This is one blade of a two-blade folding propeller that turns counter-clockwise, seen from above, at up to 9,000 rpm. The two blades together must lift 6.5 N on 0.09 N·m. The blade swings on an upright sleeve, 4.6 mm in diameter, which stands 9 mm from the rotor's axis between two flat faces 3.3 mm apart. It must fold at least 90° either way past two round hub posts, 6.8 mm across, which stand 9 mm inboard of the sleeve and 6.5 mm to either side. The next rotor's axis is 244 mm away. Beyond 105 mm from its own axis the blade passes over the edge of a cover that lies 5.6 mm below the middle of the sleeve. Each drone has four, so 80,000 are moulded, cut or laid up a year, whichever the designer chooses.

A tip radius of 110 mm uses the space between the rotors and keeps 24 mm between their tips. The blade is widest, about 24 mm, some 30 mm from the axis, and narrows to 11 mm at the tip. Inner sections move slowly and need a steeper angle: about 23° there, against 8° at the tip.

At full speed a blade of about 3.6 g, centred some 51 mm out, pulls with roughly 160 N. The eye has two walls of 1.8 × 3.2 mm beside its bore, which gives 14 MPa. PA6-GF30 carries that easily and can be moulded in one shot. The mould parts along the curved middle surface of the blade, and the edges are 0.8 mm thick so that they fill.

The eye is 3.2 mm high and leaves 0.1 mm of end play. It is 8.4 mm across, and the neck is no wider, so the blade folds about 100° each way. The blade rises 1.2° outward, which lifts the tip 2 mm further above the cover's edge.

The model, in CadQuery:

```python
"""Blade CCW. The origin is the middle of the eye, on the sleeve's axis; z points up, and the rotor's axis stands at x = -9."""

import math
import cadquery as cq

PLAY = 0.1
PIVOT_R, EYE_D, EYE_H, SLEEVE_D = 9, 8.4, 3.2, 4.6
NECK_END = 21.5
BLADE_ROWS = [(15, 3, 0, 3, 0, 1.6), (18.8, 3.9, 0, 4.1, -0.8, 2), (22, 6.6, 0.3, 8, -4.4, 2.4), (26, 9, 0.5, 12, -8.2, 2.4), (30, 10.2, 0.6, 13.9, -9.7, 2.3), (36, 10.2, 0.6, 13.8, -9.3, 2.1),
              (50, 9.3, 0.3, 12.3, -7.4, 1.8), (80, 7.3, -0.2, 9, -4.2, 1.4), (110, 5.4, -0.7, 6, -2.3, 1.1)]  # (radius, leading edge y and z, trailing edge y and z, thickness)
BLADE_CONE = 1.2  # degrees upward; at rest a blade droops most of this in its play, and still passes the cover's edge by about 3.4 mm
BLADE_STEP = 3.8  # between the sections that the blade is lofted through
BLADE_EDGE, BLADE_CAMBER = 0.8, 0.045  # edges that a mould fills


def lean(height, draft):
    return abs(height) * math.tan(math.radians(draft))


def height_at(line, s):
    (s0, z0), (s1, z1) = next((pair for pair in zip(line, line[1:]) if s <= pair[1][0]), line[-2:])
    return z0 + (z1 - z0) * (s - s0) / (s1 - s0)


def camber_line(row, shares):
    """Points of a blade section's middle line, from the leading edge (0) to the trailing edge (1)."""
    radius, lead_y, lead_z, trail_y, trail_z, _ = row
    rise = BLADE_CAMBER * (lead_y + trail_y) * min(1, max(0, radius - BLADE_ROWS[0][0]) / 15)
    return [cq.Vector(radius - PIVOT_R, (lead_y + trail_y) * u - lead_y, lead_z + (trail_z - lead_z) * u + 4 * rise * u * (1 - u)) for u in shares]


def blade_sections():
    """The blade's rows at even steps, raised by its cone."""
    first, last = BLADE_ROWS[0][0], BLADE_ROWS[-1][0]
    radii = [first + k * BLADE_STEP for k in range(round((last - first) / BLADE_STEP) + 1)]
    return [(r, *(height_at([(row[0], row[k]) for row in BLADE_ROWS], r) + (k in (2, 4)) * lean(r - first, BLADE_CONE) for k in range(1, 6))) for r in radii]


def make_blade_cw():
    shares, fullness = (0, 0.08, 0.3, 0.55, 0.8, 1), (0, 0.6, 1, 0.85, 0.42, 0)
    sections = []
    for row in blade_sections():
        half = [cq.Vector(0, 0, (BLADE_EDGE + (row[5] - BLADE_EDGE) * f) / 2) for f in fullness]
        upper, lower = ([p + h * side for p, h in zip(camber_line(row, shares), half)] for side in (1, -1))
        sections.append(cq.Wire.assembleEdges([
            cq.Edge.makeSpline(upper, parameters=list(shares)),
            cq.Edge.makeLine(upper[-1], lower[-1]),
            cq.Edge.makeSpline(lower, parameters=list(shares)),
            cq.Edge.makeLine(lower[0], upper[0]),
        ]))
    blade = cq.Workplane(obj=cq.Solid.makeLoft(sections))

    tip = BLADE_ROWS[-1][0] - PIVOT_R
    for side, y in ((-1, -BLADE_ROWS[-1][1] - 0.3), (1, BLADE_ROWS[-1][3] + 0.3)):
        corner = (
            cq.Workplane("XY", origin=(0, 0, -6))
            .polyline([(tip - 1.5, y), (tip + 1, y - side * 2.5), (tip + 1, y + side), (tip - 1.5, y + side)])
            .close()
            .extrude(11)
        )
        blade = blade.cut(corner)

    eye = (
        cq.Workplane("XY", origin=(0, 0, -EYE_H / 2))
        .moveTo((NECK_END - PIVOT_R - EYE_D / 2) / 2, 0)
        .slot2D(NECK_END - PIVOT_R + EYE_D / 2, EYE_D)
        .moveTo(0, 0)
        .circle(SLEEVE_D / 2 + PLAY)
        .extrude(EYE_H)
    )
    return blade.union(eye)


left = make_blade_cw()
right = left.mirror("XZ")

result = right
```
